A two-stage scissor lift for 60 kg needs its outer links, 2,000 a year. Pivots are at both ends, 400 mm apart, and exactly midway. The shafts are 15 mm at the ends and 18 mm in the middle, running in flanged dry bushes of 17 and 20 mm outside diameter that are 17 mm long including a 1 mm flange. The link works between 10 and 44 degrees, and when folded the next stage's link lies parallel, 70 mm above it. If the drive stalls in the folded position, up to 7 kN acts at an end and 10.5 kN at the middle, bending the link there with 184 N m. Dry, dusty indoor air.

Bending is greatest at the middle pivot and fades to nothing at the ends, so the link tapers both ways: 38 mm wide at the crossing, 27 mm at the eyes. It is cut by laser from 6061 plate and faced to 16 mm, the length of a bush below its flange.

At the crossing the 20 mm bore leaves a section modulus of 3.3 cm³, so 184 N m gives 56 MPa. The push along the link adds 24. Together that is 80 MPa, about a third of yield. At an eye, 5 mm of metal remain on each side of the bore, and 7 kN gives 44 MPa.

The three bores are reamed for the pressed bushes, with a 0.5 mm lead-in at both faces, so bushes can enter from either side and left and right links are the same piece. Black anodising protects the surface. The 38 mm width folds easily within the 70 mm spacing.

The part in build123d (millimetres):

```python
"""Outer link."""

import math
from build123d import *

SIDES = (1, -1)  # right, left
LINK_L = 400
LINK_T = 16
LINK_MID_W = 38
LINK_END_W = 27
BUSH_D = 17
CENTRE_BUSH_D = 20
POINT = 0.3  # height of a drill's point, in diameters
LEAD_IN = 0.5


def turned(*profile):
    """A solid of revolution about z from (radius, z) corners."""
    with BuildPart() as part:
        with BuildSketch(Plane.XZ):
            Polygon(*dict.fromkeys(profile), align=None)
        revolve(axis=Axis.Z)
    return part.part


def drills(holes):
    """The rooms that these holes take."""
    rooms = []
    for h in holes:
        r, (bore_d, bore_depth) = h.d / 2, h.bore
        wide = bore_d / 2 or r
        mouth = [(h.sink / 2, 0), (wide, h.sink / 2 - wide)] if h.sink else [(wide, 0)]
        mouth += [(wide, bore_depth), (r, bore_depth)] if bore_d else []
        end = [(0, h.depth)] if h.through else [(h.pilot / 2, h.depth), (h.pilot / 2, h.pilot_depth), (0, h.pilot_depth + POINT * h.pilot)]
        rooms.append(Plane(h.at, z_dir=h.along) * turned((0, 0), *mouth, (r, h.depth), *end))
    return rooms


def through_bore(x, y, d, thick):
    """A bore through a plate that lies about z = 0, with a lead-in at both faces."""
    r, h = d / 2, thick / 2
    return Pos(x, y) * turned((0, h), (r + LEAD_IN, h), (r, h - LEAD_IN), (r, LEAD_IN - h), (r + LEAD_IN, -h), (0, -h))


LINK_EYES = (-LINK_L / 2, 0, LINK_L / 2)
OUTER_LINK_BORES = list(zip(LINK_EYES, (BUSH_D, CENTRE_BUSH_D, BUSH_D)))


def link_outline():
    """Tapers from the crossing, where it is bent most, to both eyes."""
    taper = math.degrees(math.asin((LINK_MID_W - LINK_END_W) / LINK_L))
    with BuildSketch() as blank:
        with BuildLine():
            for s in SIDES:
                crown = CenterArc((0, 0), LINK_MID_W / 2, 90 * s - taper, 2 * taper)
                eye = CenterArc((s * LINK_L / 2, 0), LINK_END_W / 2, taper - 90 * s, 180 - 2 * taper)
                Line(eye @ 1, crown @ 0)
                Line(crown @ 1, -(eye @ 0))
        make_face()
    return blank.sketch


bores = OUTER_LINK_BORES
holes = ()

with BuildPart() as part:
    extrude(link_outline(), amount=LINK_T / 2, both=True)
    add([*(through_bore(x, 0, d, LINK_T) for x, d in bores), *drills(holes)], mode=Mode.SUBTRACT)

result = part.part
```
